Behind the seat of a ride-on machine stands a sheet steel locker with an oil filter inside, and it needs a closed top, twelve a year, that keeps out dust and dripping oil. The locker's walls are 2 mm thick and measure 520 x 175 mm outside, with three corners bent to an outer radius of 4 mm and the fourth, the inner one next to the seat, welded square; the top rests on them and a removable side cover meets its outer edge. An operator who gets up may lean on its middle with 500 N.

The lean decides the thickness. The sheet spans 171 mm between the long walls, and 500 N in the middle bends it with about 21 N m. Spread over a strip as wide as the span, that gives 83 MPa in 3 mm sheet but over 180 MPa in 2 mm, where soft DC01 may stay dented. So I take 3 mm and need no stiffener underneath.

The sheet lies on the walls instead of between them. The walls then carry the load directly, and the weld runs outside, where it can be reached and ground. It is cut by laser to the locker's own outline, 520 x 175 mm, with 4 mm corners that match the three bends below. At the square corner the rounding leaves 1.7 mm of the wall's tip bare, but it still covers the wall's inside corner by 1.2 mm, and the weld runs round it, so the locker stays closed there. It stays flat and has no holes, so nothing can drip through it.

CAD program (CadQuery, mm):

```python
"""Locker top."""

import cadquery as cq

DECK_X = (480, 1000)
DECK_Y = (-420, 710)
DECK_W = DECK_X[1] - DECK_X[0]
LID_T = 3
LOCKER_FRONT = 535

length = DECK_W
width = DECK_Y[1] - LOCKER_FRONT
thick = LID_T
radius = 4

result = (
    cq.Workplane("XY")
    .box(length, width, thick, centered=(False, True, False))
    .edges("|Z")
    .fillet(radius)
)
```
